After a toy robot's arm has been screwed on, the screw's well has to be closed for good, and the closure should look like a big slotted screw head. Taking the arm's outer face at the well's middle as zero, the well has a round recess 11.6 mm across and 0.6 mm deep, then a bore of 5.4 to 5.5 mm down to the real screw, whose head ends 2.8 mm below the face. The face falls toward the hand by 1 mm in 51 mm. Children under three will pick at it, it is small enough to swallow, and it must resist a 90 N pull; repair may destroy it. The ABS arm is used indoors, and 60,000 closures are needed a year.

Since the plug may never come loose, I glue it in and accept that it must be drilled out to change an arm. ABS bonds well to the ABS arm and can match its colour.

A land 11.5 mm across and 0.6 mm thick fills the recess. As the face slopes, the land's rim stands 0.1 mm proud toward the hand and lies 0.1 mm low on the opposite side; with a gap of less than 0.1 mm round it, that is no edge for a fingernail. Its underside outside the bore gives π/4 × (11.5² − 5.5²) = 80 mm² of glue; 90 N on that is 1.1 MPa, to be confirmed by a pull test.

A hollow stem of 5.4 mm centres the plug. It is 2 mm long, which ends 0.2 mm above the screw's head, and its 1.1 mm wall keeps the middle from sinking. The dome stands 2.3 mm proud, with a 1.5 mm slot that is only for show. Everything draws along one axis, so a plain two-plate mould makes it.

CAD program (FreeCAD, mm):

```python
"""Shoulder plug. The big mock screw head; it closes the well of the real screw. A child could swallow it, so it is glued in, and drilled out to change an arm.
z is the distance from the robot's middle; at the plug's axis the arm's outer face is at z = 60."""

import FreeCAD as App
import Part
from FreeCAD import Vector

SHELL_WELL = 5.5
ARM_OUT = 60
BIG_HEAD = (11.5, 2.3, 1.5)
PLUG_SEAT = ARM_OUT - 0.6
PLUG_STEM = 2


def block(x0, x1, y0, y1, z0, z1):
    return Part.makeBox(x1 - x0, y1 - y0, z1 - z0, Vector(x0, y0, z0))


def upright(x, y, d, z0, z1):
    """A cylinder along z."""
    return Part.makeCylinder(d / 2, z1 - z0, Vector(x, y, z0))


def tube(bore, outside, z0, z1):
    return upright(0, 0, outside, z0, z1).cut(upright(0, 0, bore, z0 - 1, z1 + 1))


def dome(d, h, root):
    """A cap of a sphere on z = 0, with a root under it."""
    radius = ((d / 2) ** 2 + h ** 2) / (2 * h)
    ball = Part.makeSphere(radius, Vector(0, 0, h - radius))
    return upright(0, 0, d, -root, d).common(ball)


def slotted_dome(d, h, slot, root):
    return dome(d, h, root).cut(block(-slot / 2, slot / 2, -d, d, h * 0.4, d))


stem = SHELL_WELL - 0.1
head = slotted_dome(*BIG_HEAD, ARM_OUT - PLUG_SEAT).translated(Vector(0, 0, ARM_OUT))
foot = tube(stem - 2.2, stem, PLUG_SEAT - PLUG_STEM, PLUG_SEAT)
rim = [
    e for e in foot.Edges
    if isinstance(e.Curve, Part.Circle)
    and abs(e.Curve.Radius - stem / 2) < 0.01
    and abs(e.Curve.Center.z - (PLUG_SEAT - PLUG_STEM)) < 0.01
]
foot = foot.makeChamfer(0.3, rim)

result = head.fuse(foot).removeSplitter()
Part.show(result)
```
